A bed frame is made in two halves that fold underside to underside for delivery. At each of its two rails, a pair of these plates, one on each side of the rail, joins the halves.

Measure from the first bolt, along the rail's mid-height:
- M8 bolts at 0, 58, 111 and 138 mm. The outer two are pivots that stay in; the inner two lock the frame flat and come out for folding.
- Each half turns 90° about its own pivot.
- Cross members are welded above and below the rails. In use or when folded, their faces come to 15 mm from the bolt line. As the half turns about the 138 mm pivot, their rounded corners pass 16.9 mm from its axis.

In use, each joint carries a bending moment of up to 100 N·m, shared by its two plates. Bedrooms may be damp. 80,000 plates a year.

The cross members decide the outline. The plate is 28 mm high, 14 each side of the bolt line, and so clears them by 1 mm both flat and folded. It ends 10 mm beyond each pivot. A square corner there would reach 17.2 mm from the axis and foul the passing members, so the corners are rounded to 10 mm and no point near the pivot is more than 14 mm away.

Strength is then easy. Two plates of 3 mm S355, less an 8.5 mm hole, have a modulus of 760 mm³, and 100 N·m makes 131 MPa. The closer bolt pair, 27 mm apart, puts about 3,700 N on each bolt, or 77 MPa of bearing in each plate.

All four holes are alike and the plate has no bends. A compound die blanks and pierces it in one stroke, so the holes stay true to each other. Powder coat keeps off rust.

The model, in OpenSCAD:

```openscad
// Fold plate. The first bolt is at x = -90, and the rail's mid-height at z = 0.

$fn = 96;

RAIL = [20, 30, 3];
FOLD_BOLTS = [-90, -32, 21, 48];  // pivot, lock, lock and pivot of the plates that join the halves
FOLD_T = 3;
FOLD_END = 10;
M8_HOLE = 8.5;
CORNER_R = 10;

length = FOLD_BOLTS[3] - FOLD_BOLTS[0] + 2 * FOLD_END;
height = RAIL[1] - 2;

rotate([90, 0, 0])
    linear_extrude(FOLD_T, center = true)
        difference() {
            translate([(FOLD_BOLTS[0] + FOLD_BOLTS[3]) / 2, 0])
                offset(r = CORNER_R)
                    square([length - 2 * CORNER_R, height - 2 * CORNER_R], center = true);
            for (x = FOLD_BOLTS)
                translate([x, 0])
                    circle(d = M8_HOLE);
        }
```
